Two of these end the chain of three AA cells in a toy. One touches a cell's positive nub; the other carries a soldered coil spring, 4.4 mm inside, for a negative end. Each also takes a soldered lead.

Measure from the cell's axis where it meets the back of the plate's channel:

- Channel: 6.7 mm wide. The face of the end wall is 1.9 mm in front of its back.
- The top 2.4 mm of the channel is a slot 0.53 mm deep, behind a lip.
- Bay roof: 7.5 to 9.0 mm above the axis, with a slot 4.2 mm wide through it. The plate goes in from below and must stay there.
- A positive nub stands out at least 1 mm. Where the nub belongs, a flat cell end must not touch metal.
- Current: up to 0.75 A, and about 1.2 A briefly if the motor jams.
- 200,000 a year.

Springy, solderable and cheap to blank, 0.38 mm brass strip suits this quantity. The contact is stamped in C260 and nickel plated.

The plate is 6.4 mm wide, which leaves 0.15 mm each side in the channel, and its top slides behind the lip. A 3.4 mm tag continues through the roof and is bent over by 60° once in place. That holds the plate without a rivet. The tag is 3.8 mm long beyond the bend and has a 1.2 mm hole for the lead.

On the cell's axis a pip is embossed 0.9 mm high. Its face then lies 0.6 mm behind the end wall: a 1 mm nub reaches it, but a flat end stops on the plastic. The same pip is 3.8 mm across at its foot, so it centres the 4.4 mm spring, and one part serves both ends.

The part in CadQuery (millimetres):

```python
"""Terminal contact, as fitted. The origin is on its back, at the middle of its lower edge, 4.1 below the cell's axis; y is up, z toward the cell."""

import cadquery as cq

WALL = 1.5
CELL_Z = 31.7
BAY_ROOF = 39.2
PLATE_T = 0.38
PLATE_LOW = 27.6
PLATE_HALF = 3.2
PIP_D, PIP_H = 2, 0.9  # embossed on each cell's axis: it meets the nub, or centres the spring
TAG_W, TAG_L, TAG_BEND, TAG_RADIUS, TAG_HOLE = 3.4, 3.8, 60, 0.4, 1.2  # TAG_L: beyond the bend

TAG_ROOT = BAY_ROOF + WALL - PLATE_LOW  # where the tag leaves the roof, above the plate's lower edge

high = BAY_ROOF - PLATE_LOW
side = [
    (PLATE_HALF, 0),
    (PLATE_HALF, high - 0.4),
    (PLATE_HALF - 0.4, high),
    (TAG_W / 2, high),
    (TAG_W / 2, TAG_ROOT),
]
plate = (
    cq.Workplane("XY")
    .polyline(side + [(-x, y) for x, y in reversed(side)])
    .close()
    .extrude(PLATE_T)
)

bend = (
    cq.Workplane("XZ", origin=(0, TAG_ROOT, 0))
    .center(0, PLATE_T / 2)
    .rect(TAG_W, PLATE_T)
    .revolve(
        TAG_BEND,
        (0, -TAG_RADIUS - PLATE_T / 2, 0),
        (-1, -TAG_RADIUS - PLATE_T / 2, 0),
    )
)

tip = (
    cq.Workplane("XY", origin=(0, TAG_ROOT, 0))
    .center(0, TAG_L / 2)
    .rect(TAG_W, TAG_L)
    .center(0, TAG_L / 2 - TAG_W / 2)
    .circle(TAG_HOLE / 2)  # for the lead
    .extrude(PLATE_T)
    .rotate((0, TAG_ROOT, -TAG_RADIUS), (-1, TAG_ROOT, -TAG_RADIUS), TAG_BEND)
)

pip = cq.Workplane(
    obj=cq.Solid.makeCone(PIP_D / 2 + PIP_H, PIP_D / 2, PIP_H)
).translate((0, CELL_Z - PLATE_LOW, 0))

result = (
    plate.union(bend)
    .union(tip)
    .union(pip.translate((0, 0, PLATE_T)))
    .cut(pip)
)
```
